The front opening in the sloping top of a crawler's gearbox needs a lid. Measure s up the slope from the lower edge of the joint face, and x from the centre line. The face is 252 mm wide and reaches s 155 mm; a neighbouring cover begins at s 158 mm. The opening lies within x ±100 mm and s 58 to 134 mm. M8 threads wait in the case at x ±116 mm, s 30 and 124 mm, and at x ±63 mm, s 10 and 146 mm. The lid also carries two bought breather and filler caps, M20 × 1.5, with 9 mm of thread and a 26 mm flange. The slope is 28°. Hot oil splashes inside; outside there are stones, mud and the hose. Nothing limits the height. 200 a year.

A lid like this must stay flat between screws and give the caps enough thread. I sand cast it in grey iron, as its shape is a flange with a hollow crown that draws straight from the sand. Only the joint face, the holes and the cap seats are machined.

The flange is 252 × 155 mm and 8 mm thick, with eight 9 mm holes for the M8 screws. It stops 3 mm short of the neighbouring cover.

The crown rises to 26 mm. Its slanting walls, about 5 to 6 mm thick, stiffen the lid far better than a flat plate would. The roof is 9 mm thick, which matches the caps' thread. The caps sit at x ±51 mm, s 92 mm, on the crown's flat top, so each flange seats fully. They also stand 18 mm above the flange, clear of water and mud that lie on it.

CAD program (build123d, mm):

```python
"""Top cover."""

import math
from build123d import *

def polar(r, angle, centre=(0, 0)):
    return centre[0] + r * math.cos(math.radians(angle)), centre[1] + r * math.sin(math.radians(angle))


def heading(a, b):
    return math.degrees(math.atan2(b[1] - a[1], b[0] - a[0]))


COVER_S, COVER_HALF, COVER_T = 155, 126, 8
COVER_BOLTS = [(x, s) for side in (-1, 1) for x, s in ((116 * side, 30), (116 * side, 124), (63 * side, 10), (63 * side, 146))]
FILLERS, COVER_CROWN = [(-51, 92), (51, 92)], 26
CLEAR = {5: 5.5, 6: 6.6, 8: 9, 10: 11, 12: 13.5, 16: 17.5, 20: 21}


def turns(circles):
    """A band laid anticlockwise round circles (u, v, r; negative where it is hollow): each with its first angle and its sweep."""
    ways = [heading(a, b) - math.degrees(math.acos((a[2] - b[2]) / math.dist(a[:2], b[:2]))) for a, b in zip(circles, circles[1:] + circles[:1])]
    return [(c, a, (b - a) % 360 if c[2] > 0 else -((a - b) % 360)) for c, a, b in zip(circles, ways[-1:] + ways[:-1], ways)]


def wrap(circles, more=0):
    """The face inside such a band, grown by more."""
    arcs = [[polar(c[2] + more, start + sweep * f, c) for f in (0, 0.5, 1)] for c, start, sweep in turns(circles)]
    return Face(Wire([e for a, b in zip(arcs, arcs[1:] + arcs[:1]) for e in (Edge.make_three_point_arc(*a), Edge.make_line(a[2], b[0]))]))


def oblong(u0, u1, v0, v1, r):
    return [(u0 + r, v0 + r, r), (u1 - r, v0 + r, r), (u1 - r, v1 - r, r), (u0 + r, v1 - r, r)]


def tapered(circles, levels, plane=Plane.XY, edge=0):
    """A body lofted through one outline at several (height, growth); edge rounds its ends."""
    body = Solid.make_loft([(plane.offset(h) * wrap(circles, more)).outer_wire() for h, more in levels], ruled=True)
    ends = [e for f in body.faces().filter_by(plane) for e in f.edges()]
    return body.fillet(edge, ends) if edge else body


def holes(plane, points, d, depth):
    """Plain holes, down from a plane."""
    return [Solid.make_cylinder(d / 2, depth, Plane(plane.from_local_coords((*p, 0)), z_dir=-plane.z_dir)) for p in points]


def drill(plane, points, d, depth):
    add(holes(plane, points, d, depth), mode=Mode.SUBTRACT)


def level(z, up=1):
    """A plane across z whose local x and y are the piece's when it looks up."""
    return Plane((0, 0, z), (1, 0, 0), (0, 0, up))


COVER_PLATE, COVER_RISE = oblong(-COVER_HALF, COVER_HALF, 0, COVER_S, 8), oblong(-92, 92, 28, 134, 24)


def cover_flange(plate, thickness):
    return tapered(plate, [(0, 0), (thickness, -0.03 * thickness)])


def top_cover_form():
    """The body as cast, and the room in it."""
    body = cover_flange(COVER_PLATE, COVER_T).fuse(tapered(COVER_RISE, [(COVER_T - 1, 0), (COVER_CROWN, -18)]))
    return body, tapered(COVER_RISE, [(-4, -2.8), (4, -4), (COVER_CROWN - 9, -18)])


body, room = top_cover_form()
with BuildPart() as cover:
    add(body)
    add(room, mode=Mode.SUBTRACT)
    drill(level(COVER_T), COVER_BOLTS, CLEAR[8], COVER_T)
    drill(level(COVER_CROWN), FILLERS, 20, COVER_CROWN)

result = cover.part
```
